A drone's speed controller hangs under the deck with bare joints at 25 V on its upper side. Keep screws and grit that drop through the deck's spare holes away from them.

From the board's centre, on the deck's underside, y to the rear, mm:
- Board: a 44 square standing on one corner, its corners cut off at 22. To the rear it has a tab, x ±11.5, out to y = 30.8.
- Board screws: M2, 18 from the centre on both axes, with spacers 4 across clamped between deck and board.
- Spare 3.2 holes: (±10, ±10), (±15.25, ±15.25), and 21.6 out on both axes.
- Battery leads, 3.4 thick, come from the rear at x = ±3.3. Their bare ends lie on the tab, with their tops 2.1 below the deck.
- A holder's two bosses touch the deck from y = 27.7 to 34.7, with 10.4 free between them.

300 a year; boards run hot, to about 80 °C.

The barrier must be thin, hold 25 V, and bear the clamping of the spacers, so I take 0.5 mm PET sheet, laser cut and stuck to the deck. It leaves 1.6 mm over the battery leads, and its insulation is far beyond what 25 V needs.

The outline follows the board with 1 mm over on its sides. That closes the inner spare holes fully, and the outer ones but for a sliver of 0.2 mm. Four 2.2 mm holes pass the board's screws.

At the rear the sheet can't cover the whole tab, because the bosses touch the deck there. It stops at y = 27.3, 0.4 mm short of them. A tongue 10 mm wide runs on between them to y = 35, past the bare ends of the leads, which span the same 10 mm. The outline's corners are all rounded at 0.5 mm. At 1 mm, the two inner ones beside the tongue would touch the corners of the bosses, with no gap left; 0.5 mm leaves 0.18 mm there, close to the 0.2 mm along the tongue. The corners of the tab that stay bare have the bosses and solid deck above them.

The model, in CadQuery:

```python
"""Insulating sheet. z = 0 is its lower face; its upper face, z = 0.5, sticks to the deck's underside."""

import math
import cadquery as cq

M2_CLEAR = 2.2
PRINT_GAP = 0.4  # from the sheet's shoulders to the holder's bosses
STACK_PITCH = 25.5  # the 25.5 x 25.5 board pattern, M2, turned through 45 degrees
STACK_R = STACK_PITCH / math.sqrt(2)
STACK_PLACES = [(STACK_R, 0), (0, STACK_R), (-STACK_R, 0), (0, -STACK_R)]
REAR_SCREW = (8.4, 31.2)
BOARD_REACH = 22
SHEET_T, SHEET_OVER, SHEET_TONGUE = 0.5, 1, (5, 35)
ESC_SIZE, ESC_TAB = 44, (11.5, 30.8)
HANGER_R = 3.5


def with_mirror(half):
    """The +x half of an outline, front to rear, closed by its mirror image."""
    return [*half, *((-x, y) for x, y in reversed(half))]


def rounded(corners, radius):
    return cq.Sketch().polygon([*corners, corners[0]]).vertices().fillet(radius).reset()


def diamond(size, reach, tab=()):
    """A square that stands on a corner, with its corners cut off; a tab is the +x half of its own outline, front to rear."""
    diagonal = size / math.sqrt(2)
    half = diagonal - reach
    rear = [(tab[0][0], diagonal - tab[0][0]), *tab] if tab else [(half, reach)]
    return with_mirror([(half, -reach), (reach, -half), (reach, half), *rear])


shoulder = REAR_SCREW[1] - HANGER_R - PRINT_GAP
tab = [(ESC_TAB[0] + SHEET_OVER, shoulder), (SHEET_TONGUE[0], shoulder), SHEET_TONGUE]
outline = diamond(ESC_SIZE + 2 * SHEET_OVER, BOARD_REACH + SHEET_OVER, tab)

result = (
    cq.Workplane("XY")
    .placeSketch(rounded(outline, 0.5))  # at 1, the corners beside the tongue would touch the bosses
    .extrude(SHEET_T)
    .faces(">Z")
    .workplane(origin=(0, 0, 0))
    .pushPoints(STACK_PLACES)
    .hole(M2_CLEAR)
)
```
